- Body of a robot's two-finger gripper, bolted under the wrist's tool flange. Depths count down from that flange.
- Flange: ISO 9409-1-50-4-M6, screws entered from below, one Ø6 dowel.
- On the axis, a Ø14 lead screw hangs in two 10 × 26 × 8 bearings at 46 to 62. A motor cup of Ø31.5 fills the space above them, and pilots the palm in the flange. An M4 set screw from the -y side, at depth 16, holds the cup.
- Fingers: pivots at x = ±25 and depth 39, in bushes of Ø12 and 12 mm length. Each finger's two bars stand 40 mm apart, astride the palm, and each bar turns on a stub pin of its own that reaches no deeper than its bush.
- Two Ø6 rods at x = ±15 guide a slider below. It comes up to depth 74.6.
- The screw pulls down with 2 kN; payload 5 kg.
- One a year.

Bearings, pivots and rods all refer to one axis, so the palm is a single block of 6061, milled from nose end, flange end and sides.

Only the top 10 mm is 64 mm wide, for the two flange screws that stand beside the body. Below it the body is 39.6 mm wide and clears each finger bar by 0.2 mm. The other two flange screws lie at x = ±25, in line with the finger pivots. Their Ø11 counterbores run up through the pivot bores, and the short bushes at either side leave the middle open for the key.

From the top, a Ø31.5 bore takes the cup and a Ø26 bore the bearings. The screw's pull presses them on a floor 12 mm thick, with a Ø16 hole for the screw. That floor is the end of a nose, 38.8 × 32 mm, which stops at depth 74. The rods slide 9.5 mm into it, short of the bearings, and Ø2.5 cross holes take pins that hold them.

CAD program (CadQuery, mm):

```python
"""Palm. Its nose, between the fingers, holds the screw's bearings and the two rods.

z is 0 on the wrist's pitch axis; the tool flange's face, from which depths count, is at z = -156.
"""

from math import cos, radians, sin
import cadquery as cq

CLEAR = {3: 3.4, 4: 4.5, 5: 5.5, 6: 6.6, 8: 9, 10: 11, 12: 13.5}
COUNTERBORE = {4: 8, 5: 10, 6: 11, 8: 15, 10: 18}
LEAD_IN = 0.5
GRIP_BEARING = (10, 26, 8)
TOOL_Z = -156
TOOL_SCREW_R = 25
TOOL_RECESS = 31.5
PALM_L, PALM_W, PALM_FLANGE_W, PALM_FLANGE_T, PALM_FOOT = 72, 39.6, 64, 10, -207
NOSE_L, NOSE_W, NOSE_FOOT = 38.8, 32, -230
GRIP_SEAT, GRIP_FACE, CUP_FLOOR = -218, -170, 4
GRIP_SET_Z = GRIP_FACE - CUP_FLOOR / 2
CUP_FOOT = GRIP_SEAT + 2 * GRIP_BEARING[2]
PIVOT_X = 25
PIVOT_Z = -195
FINGER_BUSH = (10, 12, 12)
GRIP_ROD_X = 15
GRIP_ROD_D = 6
GRIP_ROD_SEAT = 9.5
LEAD_D = 14
ROD_PIN, ROD_PIN_Z = (2.5, 30), NOSE_FOOT + 4.5


def polar(r, angle, z=0.0):
    return cq.Vector(r * cos(radians(angle)), r * sin(radians(angle)), z)


SIDES = (-1, 1)


def level(z):
    return cq.Workplane("XY", origin=(0, 0, z))


def near(y):
    """A workplane facing -y, its y upward."""
    return cq.Workplane("XZ", origin=(0, y, 0))


def rounded_block(length, width, r, top, foot):
    return level(foot).rect(length, width).extrude(top - foot).edges("|Z").fillet(r)


def round_piece(*points):
    """A round piece from half of its section, by corners (diameter, z)."""
    return cq.Workplane("XZ").polyline([(d / 2, z) for d, z in points]).close().revolve(360, (0, 0), (0, 1))


def dowel_hole(d, depth, spare=0.0):
    """The cutter of a dowel's hole, down from the origin."""
    return round_piece(
        (0, 0),
        (d, 0),
        (d, -depth),
        (d - 0.2, -depth),
        (d - 0.2, -(depth + spare + 0.05)),
        (0, -(depth + spare + 0.3 * d)),
    )


part = (
    rounded_block(PALM_L, PALM_FLANGE_W, 10, TOOL_Z, TOOL_Z - PALM_FLANGE_T)
    .union(rounded_block(PALM_L, PALM_W, 3, TOOL_Z, PALM_FOOT))
    .union(rounded_block(NOSE_L, NOSE_W, 3, PALM_FOOT, NOSE_FOOT))
)

part = part.cut(
    round_piece(
        (0, TOOL_Z),
        (TOOL_RECESS + 2 * LEAD_IN, TOOL_Z),
        (TOOL_RECESS, TOOL_Z - LEAD_IN),
        (TOOL_RECESS, CUP_FOOT),
        (GRIP_BEARING[1], CUP_FOOT),
        (GRIP_BEARING[1], GRIP_SEAT),
        (LEAD_D + 2, GRIP_SEAT),
        (LEAD_D + 2, NOSE_FOOT),
        (0, NOSE_FOOT),
    )
)

part = (
    part.copyWorkplane(level(TOOL_Z))
    .polarArray(TOOL_SCREW_R, 0, 360, 4)
    .circle(CLEAR[6] / 2)
    .cutBlind(-PALM_FLANGE_T)
    .copyWorkplane(level(PALM_FOOT))
    .pushPoints([(s * TOOL_SCREW_R, 0) for s in SIDES])
    .circle(COUNTERBORE[6] / 2)
    .cutBlind(TOOL_Z - PALM_FLANGE_T - PALM_FOOT)
)

part = part.cut(dowel_hole(6, 4).translate(polar(TOOL_SCREW_R, 45, TOOL_Z)))
rod_hole = dowel_hole(GRIP_ROD_D, GRIP_ROD_SEAT, 0.5).rotate((0, 0, 0), (1, 0, 0), 180)
for s in SIDES:
    part = part.cut(rod_hole.translate((s * GRIP_ROD_X, 0, NOSE_FOOT)))

part = (
    part.copyWorkplane(near(-NOSE_W / 2))
    .pushPoints([(s * GRIP_ROD_X, ROD_PIN_Z) for s in SIDES])
    .circle(ROD_PIN[0] / 2)
    .cutBlind(-NOSE_W)
    .copyWorkplane(near(-PALM_W / 2))
    .pushPoints([(s * PIVOT_X, PIVOT_Z) for s in SIDES])
    .circle(FINGER_BUSH[1] / 2)
    .cutBlind(-PALM_W)
    .copyWorkplane(near(-PALM_W / 2))
    .pushPoints([(0, GRIP_SET_Z)])
    .circle(4 / 2)
    .cutBlind(-PALM_W / 4)
)

result = part
```
